- Cylinder and jaw carrier of a sprue gripper. Datum: bore axis, rear face; y forward, z up along the pivots, x right seen from the jaws; mm.
- Rear cover: spigot 15.92 x 4.5 with O-ring; M3 screws at x ±9, z ±8.5, reaching y 8; 2 mm dowel at x -10, z 4, reaching y 3.5.
- Piston seal and guide ring for a 16 bore; seal travels to y 23.
- Return spring, 15.2 outside, ends at y 32.3. Guide bush 12 x 14 x 10 starts there.
- Wedge: 11 high, must not turn; tip reaches y 61.
- Jaws 10 thick, on 6 mm pins at x ±6.25, y 68, between 1 mm steel plates 16 long. Tails carry rollers on 4 mm axles 10 long, which must not work out, and swing out to x ±14.3. The pins' 9 mm E-rings slide on from behind.
- Switch 4 x 2.8 x 20 beside a 1.2 clip tongue, flush in the +x side, z 0. Clip screw M2.5: y 20, z ±7.5.
- 0.7 MPa; 670 N per pin; dust.
- Room: 40 x 35.
- 2,000 a year.

Everything lies along one axis, so the body is milled from 25 mm square 6061-T6 bar, 76 long. That needs no casting tool at 2,000 a year and leaves no pores beside the air. Hard anodising gives the seal a hard track.

The 16 bore is 31 deep. A 15.5 recess in its floor centres the spring, and a shoulder with a 12.5 hole stops the bush.

The fork is 11.2 high, so its cheeks hold the 11 mm wedge upright with 0.2 of play. Ahead of y 59.8 it opens to 12.3: two plates and a 10 mm jaw leave 0.3 of end play, and the step locates the plates.

Pockets 1.5 deep and 34.5 long let the E-rings slide onto the pins. The cheeks keep 4.85 around each pin: 335/(6 x 4.85) = 12 MPa.

The switch slot is 5.5 wide and 3 deep. It leaves 1.5 of cylinder wall, stressed to 0.7 x 8/1.5 = 3.7 MPa. A 1.5 hole in the underside vents the spring room.

CAD program (CadQuery, mm):

```python
"""Body. Its origin is on the bore's axis, in the rear face, but the jaws lie toward -y: y here is minus the brief's y."""

import math
import cadquery as cq

EDGE_BREAK = 0.3
DRILL_POINT = 140
BODY_SIDE = 25
BODY_LENGTH = 76
BODY_CHAMFER = 0.6
NOSE_R = 3
FORK_GAP = 11.2  # the cheeks keep the wedge from turning and the rollers' axles from leaving
FORK_ROOT_Y = -44.5
REBATE_GAP = 12.3  # leaves the jaws 0.3 of end play between the wear plates
REBATE_Y = -59.8  # the shoulder that locates each wear plate
PIN_X = 6.25
PIN_Y = -68
PIVOT_D = 6  # H7
POCKET_WIDTH = 10
POCKET_LENGTH = 34.5  # room to slide the E-rings on
POCKET_DEPTH = 1.5
POCKET_CHAMFER = 0.4
SLOT_WIDTH = 5.5  # takes a magnetic switch of the 4 mm slot type, 4 x 2.8 x 20, beside the clip's tongue
SLOT_FRONT_Y = -39
SLOT_REAR_Y = -3
SLOT_DEPTH = 3  # the switch lies 0.2 under the clip, which is never bent
CLIP_HOLE_Y = -20
CLIP_HOLE_Z = 7.5
BORE_D = 16  # H8
BORE_DEPTH = 31
RECESS_D = 15.5  # in the bore's floor; it centres the return spring's front end
RECESS_DEPTH = 1.3
FLOOR_DEPTH = BORE_DEPTH + RECESS_DEPTH
LEAD_IN_LENGTH = 0.6  # of the bore and the bush's seat
LEAD_IN_ANGLE = 30
WEDGE_WAY_D = 12.5  # through the shoulder that the bush stops on
VENT_D = 1.5  # the spring room breathes through the underside
VENT_Y = 2.5 - BORE_DEPTH
BUSH_OD = 14
BUSH_LENGTH = 10
CLIP_TAP = (2.5, 0.45, 4.5, 5.5)
FLANGE_TAP = (3, 0.5, 9.5, 11)
SCREW_X = 9
SCREW_Z = 8.5
DOWEL_D = 2
DOWEL_LENGTH = 6
DOWEL_OUT = 2.5
DOWEL_X = -10
DOWEL_Z = 4
DOWEL_ROOM = 1  # beyond the dowel's inner end
POCKET_Y = PIN_Y + (POCKET_LENGTH - POCKET_WIDTH) / 2
PIVOTS = [(PIN_X, PIN_Y), (-PIN_X, PIN_Y)]
SCREWS = [(sx * SCREW_X, sz * SCREW_Z) for sx, sz in ((1, 1), (-1, 1), (-1, -1), (1, -1))]


def point_length(d):
    """The length of a drill's point."""
    return d / 2 / math.tan(math.radians(DRILL_POINT / 2))


def drilled(d, depth):
    """A blind hole with its drill point, down from the origin."""
    return (
        cq.Workplane("XZ")
        .polyline([(0, 0), (d / 2, 0), (d / 2, -depth), (0, -depth - point_length(d))])
        .close()
        .revolve(360, (0, 0, 0), (0, 1, 0))
    )


def tapped(d, pitch, thread_depth, drill_depth):
    """A blind tapped hole, down from the origin."""
    return drilled(d - pitch, drill_depth).union(cq.Workplane().circle(d / 2).extrude(-thread_depth))


def cut_holes(body, plane, points, hole):
    """Cuts the hole into the body at each point of the plane."""
    tool = hole.val()
    return body.copyWorkplane(cq.Workplane(plane)).pushPoints(points).cutEach(lambda loc: tool.moved(loc), True)


def chamfer_rims(body, face, length):
    """Chamfers the rims of all openings in the selected face."""
    rims = body.faces(face).val().innerWires()
    return body.newObject([edge for rim in rims for edge in rim.Edges()]).chamfer(length)


half = BODY_SIDE / 2
rear = cq.Plane(origin=(0, 0, 0), xDir=(1, 0, 0), normal=(0, 1, 0))
side = cq.Plane(origin=(half, 0, 0), xDir=(0, 1, 0), normal=(1, 0, 0))

body = cq.Workplane("XZ").rect(BODY_SIDE, BODY_SIDE).extrude(BODY_LENGTH).edges("|Y").chamfer(BODY_CHAMFER)
for y, gap in ((FORK_ROOT_Y, FORK_GAP), (REBATE_Y, REBATE_GAP)):  # fork, and the rebates for the wear plates
    body = body.cut(cq.Workplane().box(BODY_SIDE, BODY_LENGTH, gap).translate((0, y - BODY_LENGTH / 2, 0)))
body = (
    body.edges("|Y")
    .edges(cq.selectors.BoxSelector((-BODY_SIDE, REBATE_Y, -BODY_SIDE), (BODY_SIDE, FORK_ROOT_Y, BODY_SIDE)))
    .chamfer(EDGE_BREAK)
)
body = body.edges("|X").edges("<Y").chamfer(EDGE_BREAK)
plan = (  # the nose's corners
    cq.Workplane()
    .box(BODY_SIDE, BODY_LENGTH, 2 * BODY_SIDE)
    .translate((0, -BODY_LENGTH / 2, 0))
    .edges("|Z")
    .edges("<Y")
    .fillet(NOSE_R)
)
body = body.intersect(plan)

# Both cheeks are alike
for face, cheek in (
    (">Z", cq.Plane(origin=(0, 0, half), xDir=(1, 0, 0), normal=(0, 0, 1))),
    ("<Z", cq.Plane(origin=(0, 0, -half), xDir=(-1, 0, 0), normal=(0, 0, -1))),
):
    body = (
        body.copyWorkplane(cq.Workplane(cheek))
        .pushPoints([(PIN_X, POCKET_Y), (-PIN_X, POCKET_Y)])
        .slot2D(POCKET_LENGTH, POCKET_WIDTH, 90)
        .cutBlind(-POCKET_DEPTH)
    )
    body = chamfer_rims(body, face, POCKET_CHAMFER)
    body = (
        body.copyWorkplane(cq.Workplane(cheek).workplane(offset=-POCKET_DEPTH))
        .pushPoints(PIVOTS)
        .cskHole(PIVOT_D, PIVOT_D + 2 * EDGE_BREAK, 90, depth=half)
    )

body = (  # switch slot
    body.copyWorkplane(cq.Workplane(side))
    .pushPoints([((SLOT_FRONT_Y + SLOT_REAR_Y) / 2, 0)])
    .slot2D(SLOT_REAR_Y - SLOT_FRONT_Y, SLOT_WIDTH)
    .cutBlind(-SLOT_DEPTH)
)
body = chamfer_rims(body, ">X", EDGE_BREAK)
clip_holes = [(CLIP_HOLE_Y, CLIP_HOLE_Z), (CLIP_HOLE_Y, -CLIP_HOLE_Z)]
body = cut_holes(body, side, clip_holes, tapped(*CLIP_TAP))  # the clip fits either way up

# the cylinder
lead_in = LEAD_IN_LENGTH * math.tan(math.radians(LEAD_IN_ANGLE))
cylinder = (
    cq.Workplane("XY")
    .polyline(
        [
            (0, 0),
            (BORE_D / 2 + lead_in, 0),
            (BORE_D / 2, -LEAD_IN_LENGTH),
            (BORE_D / 2, -BORE_DEPTH),
            (RECESS_D / 2, -BORE_DEPTH),
            (RECESS_D / 2, -FLOOR_DEPTH),
            (BUSH_OD / 2 + lead_in, -FLOOR_DEPTH),
            (BUSH_OD / 2, -FLOOR_DEPTH - LEAD_IN_LENGTH),
            (BUSH_OD / 2, -FLOOR_DEPTH - BUSH_LENGTH),
            (WEDGE_WAY_D / 2, -FLOOR_DEPTH - BUSH_LENGTH),
            (WEDGE_WAY_D / 2, FORK_ROOT_Y),
            (0, FORK_ROOT_Y - point_length(WEDGE_WAY_D)),
        ]
    )
    .close()
    .revolve(360, (0, 0, 0), (0, 1, 0))
)
body = body.cut(cylinder)
body = cut_holes(body, rear, [(DOWEL_X, -DOWEL_Z)], drilled(DOWEL_D, DOWEL_LENGTH - DOWEL_OUT + DOWEL_ROOM))
body = (
    body.faces(">Y")
    .edges(cq.selectors.NearestToPointSelector((DOWEL_X, 0, DOWEL_Z)))
    .chamfer(EDGE_BREAK)
)
body = cut_holes(body, rear, SCREWS, tapped(*FLANGE_TAP))
body = body.cut(cq.Workplane(origin=(0, VENT_Y, 0)).circle(VENT_D / 2).extrude(-half))

result = body
```
